When the packer squeezes the handle of a strap tensioner, this lever turns the downward push into a lift that opens the jaw.

- Turns on a 5 mm pin, in a frame slot 5.3 mm wide. All places below are from the pin's axis.
- The slot's floor is 6 mm below, and rises to about 4 mm below at its front end, 10.5 mm ahead, and 1.5 mm below at its rear end, 38.5 mm behind. The lever must clear it in its working turn, but the front end must stop it from tipping back.
- The handle's foot comes down on it from 19 mm to 5.5 mm above, some 24 to 29 mm behind. There the foot lands on the frame, and the lever must be flush or lower.
- The jaw carrier's underside rests about 4 mm above and 18 mm ahead, and must be raised at least 8 mm.
- A hard push puts about 600 N on the rear end.
- The carrier's spring returns it.
- Greased, but open to rain and grit. 3,000 a year.

Push and lift lie on opposite sides of the pin, so this is a two-armed lever, and everything happens in one plane. A flat outline is enough: 4.76 mm plate of 42CrMo4, laser-cut, hardened and tumbled. It leaves 0.5 mm of play in the slot.

The rear arm is 29 mm long and slopes upward at rest. A turn of 28.5° brings its tip down 13.6 mm, just flush with the frame. The front arm is 18 mm long, and the same turn raises it 8.5 mm. The hub clears the slot's floor by 0.7 mm, and if the lever tips back, the front arm lands on the floor's front end after about 4°.

With the jaw open the front arm reaches only 15 mm ahead, so 600 N behind gives about 600 x 29 / 15 = 1,160 N there. The pin hole carries the sum, 1,760 N / (5 x 4.76) = 74 MPa.

Both tips are rounded to 3 mm radius, because they slide on their neighbours as they turn. The 5.2 mm hole keeps 2.7 mm of metal round it, and hollow curves lead from the hub into the arms.

The part in OpenSCAD (millimetres):

```openscad
// Lift lever, lying flat: from the pin's axis, x runs to the rear and y up.

$fn = 96;

LEVER_PIN_D = 5;
PIN_PLAY = 0.2;
LEVER_T = 4.76;
LEVER_HUB_R = 5.3;

eps = 0.01;

// Direction from a circle's centre to where the belt leaves circle a for circle b.
function leave_angle(a, b) =
    let (d = [b.x - a.x, b.y - a.y])
    atan2(d.y, d.x) + asin((a[2] - b[2]) / norm(d)) - 90;

// Angle in the range 0 to 360.
function wrap(angle) = (angle % 360 + 360) % 360;

// The outline of a belt run anticlockwise round circles [x, y, radius]: a negative radius is hollow.
module outline(circles) {
    n = len(circles);
    steps = $fn / 4;  // per arc
    out = [for (i = [0 : n - 1]) leave_angle(circles[i], circles[(i + 1) % n])];

    polygon([
        for (i = [0 : n - 1])
            let (
                c = circles[i],
                r = c[2],
                start = out[(i + n - 1) % n],
                turn = sign(r) * wrap(sign(r) * (out[i] - start))
            )
            for (k = [0 : steps])
                let (angle = start + turn * k / steps)
                [c.x + r * cos(angle), c.y + r * sin(angle)]
    ]);
}

module lever_outline() {
    hub = [0, 0, LEVER_HUB_R];
    outline([hub, [24.5, 16, 3], [1, 15.5, -10], hub, [-12, 23.8, -20], [-18, 1, 3]]);  // rear arm, hub, front arm
}

module blank() {
    linear_extrude(LEVER_T) lever_outline();
}

pin = LEVER_PIN_D;

difference() {
    blank();
    translate([0, 0, -eps])
        cylinder(d = pin + PIN_PLAY, h = LEVER_T + 2 * eps);
}
```
